At the back of a robot's base, cables from the floor plug into a 236 × 144 mm plate, and this part holds that plate off the base and shelters the wiring behind it. Measured from the centre line, the base's flat upright face has a 130 × 64 mm opening and M8 threads at ±85 and ±36 mm, and the plate has holes for M6 at ±105 and ±59 mm; the connectors reach 9 mm behind the plate, and their cables, up to 14 mm thick, need 150 mm from there to the base. One of the 144 mm sides also takes an 88 × 72 mm rating plate on four M4 screws, 76 × 60 mm apart; the cables pull with up to 200 N, the hall is dusty, and 300 are made a year.

The box is a cup with its floor against the base and its mouth towards the plate. Folded sheet would need separate nuts or blocks for the plate's threads. A sand casting in A356 has them in one piece, and 300 a year suits a simple pattern.

It is 174 mm long, which leaves 165 mm from the connectors' backs to the base. The mouth matches the plate at 236 × 144 mm. From there the sides narrow by 1.5° towards the floor, inside and out, so pattern and core both draw.

The walls are 9 mm and the floor, which takes the four M8 screws, is 12 mm. A lug in each corner gives the M6 threads 14 mm of depth. The floor repeats the base's 130 × 64 mm opening. The rating plate's M4 threads go straight through the side wall.

The part in CadQuery (millimetres):

```python
"""Connector box."""

import math
import cadquery as cq

DRAFT = 1.5
PITCH = {6: 1}
TAP_DRILL = {6: 5}
CLEAR = {8: 9}


def corners(x, y):
    return [(x, y), (-x, y), (-x, -y), (x, -y)]


def top(z):
    return cq.Workplane("XY", origin=(0, 0, z))


PAD_H = 3
BOX_W = 236
BOX_H = 144
BOX_L = 174
BOX_WALL = 9
BOX_FLOOR = 12
BOX_R = 14
BOX_SPOTS, PLATE_SPOTS, BOX_WINDOW = corners(85, 36), corners(105, 59), (130, 64, 12)
RATING_SPOTS = corners(38, 30)
RATING_AT = 100
RATING_FACE = cq.Plane(
    origin=((BOX_L - RATING_AT) * math.tan(math.radians(DRAFT)) - BOX_W / 2, 0, RATING_AT),
    xDir=(0, 1, 0),
    normal=(-1, 0, -math.tan(math.radians(DRAFT))),
)


def rounded_rect(x, y, r):
    return cq.Sketch().rect(x, y).vertices().fillet(r)


def wall(outline, start, end):
    """A cast wall that narrows by its draft from z = start down to z = end."""
    plane = cq.Plane(origin=(0, 0, start), xDir=(1, 0, 0), normal=(0, 0, -1))
    return cq.Workplane(plane).placeSketch(outline).extrude(start - end, taper=DRAFT)


def box_inside():
    x, y, lug = BOX_W / 2 - BOX_WALL, BOX_H / 2 - BOX_WALL, 13
    points = [
        (sx * a, sy * b)
        for sx, sy in corners(1, 1)
        for a, b in ((x, y - lug), (x - lug, y - lug), (x - lug, y))[:: sx * sy]
    ]
    return cq.Sketch().polygon(points + points[:1]).vertices().fillet(6)


def box_room():
    return wall(box_inside(), BOX_L + PAD_H, BOX_FLOOR)


def box_casting():
    """A cup whose floor lies against the base, with a lug in each corner of its mouth."""
    return wall(rounded_rect(BOX_W, BOX_H, BOX_R), BOX_L, 0).cut(box_room())


box = (
    box_casting()
    .copyWorkplane(cq.Workplane("XY"))
    .placeSketch(rounded_rect(*BOX_WINDOW))
    .cutBlind(BOX_FLOOR)
)

# clear holes M8 in the floor
box = box.copyWorkplane(top(BOX_FLOOR)).pushPoints(BOX_SPOTS).hole(CLEAR[8], BOX_FLOOR + 0.5)

# a blind thread is drilled three pitches deeper
for d, depth in ((6, 14), (TAP_DRILL[6], 14 + 3 * PITCH[6])):
    box = box.copyWorkplane(top(BOX_L)).pushPoints(PLATE_SPOTS).hole(d, depth)

# M4 threads through the wall for the rating plate
box = box.copyWorkplane(cq.Workplane(RATING_FACE)).pushPoints(RATING_SPOTS).hole(4, BOX_WALL + 0.5)

result = box
```
